- Seals the window in a slide's cover against cutting dust while a carrier moves through it.
- Datum: the window's centre, with the slide in mid stroke. The window is 38 mm wide and 78 mm high; travel is 10 mm up and 10 mm down.
- The carrier that passes through is 36 x 56 mm and centred.
- The part rides on a flat bracket, 54 mm wide, that stands 6 mm in front of the cover and moves with the carrier. In mid stroke the bracket reaches from 70 mm below to 63 mm above the centre.
- Screw heads on the cover begin 71 mm below and 73 mm above the centre, and must not be touched.
- Speed reaches 100 mm/s; drag should be slight.
- 60 a year.

The seal must cover the window at both ends of travel and still miss the screw heads. A height of 114 mm does both. In mid stroke it overlaps the window by 18 mm at top and bottom, and at the end of the stroke 8 mm is left. Its edge then stands 67 mm from the centre, 4 mm short of the nearer heads. At the sides, 54 mm of width gives the same 8 mm of overlap.

Felt suits dry dust: it drags little, needs no oil and does not scratch the painted cover. It is 6.4 mm thick in a 6 mm gap, so it is squeezed by 0.4 mm and keeps touching as it wears.

The 36 x 56 mm opening fits the carrier without a gap, which also places the felt when it is glued on. A laser cuts the outline, with 4 mm corner radii, from sheet without any tool.

CAD program (CadQuery, mm):

```python
"""Wiper. It overlaps the window through the whole stroke, and is drawn a little into the cover that it presses on.

The window's centre lies at x = 0, y = -38, with y upward; z = 0 is the face that rubs on the cover."""

import cadquery as cq

STROKE = 20
SADDLE_Z = (-66, -10)
SADDLE_HALF = 18
HEAD_W = 54
WIPER_T = 6.4
WINDOW = (-SADDLE_HALF - 1, SADDLE_Z[0] - STROKE / 2 - 1, SADDLE_HALF + 1, SADDLE_Z[1] + STROKE / 2 + 1)

lap = STROKE / 2 + 8
result = (
    cq.Workplane("XY", origin=(0, (WINDOW[1] + WINDOW[3]) / 2, 0))
    .rect(HEAD_W, WINDOW[3] - WINDOW[1] + 2 * lap)
    .extrude(WIPER_T)
    .edges("|Z")
    .fillet(4)
    .cut(
        cq.Workplane("XY", origin=(0, sum(SADDLE_Z) / 2, 0))
        .rect(2 * SADDLE_HALF, SADDLE_Z[1] - SADDLE_Z[0])
        .extrude(WIPER_T)
    )
)
```
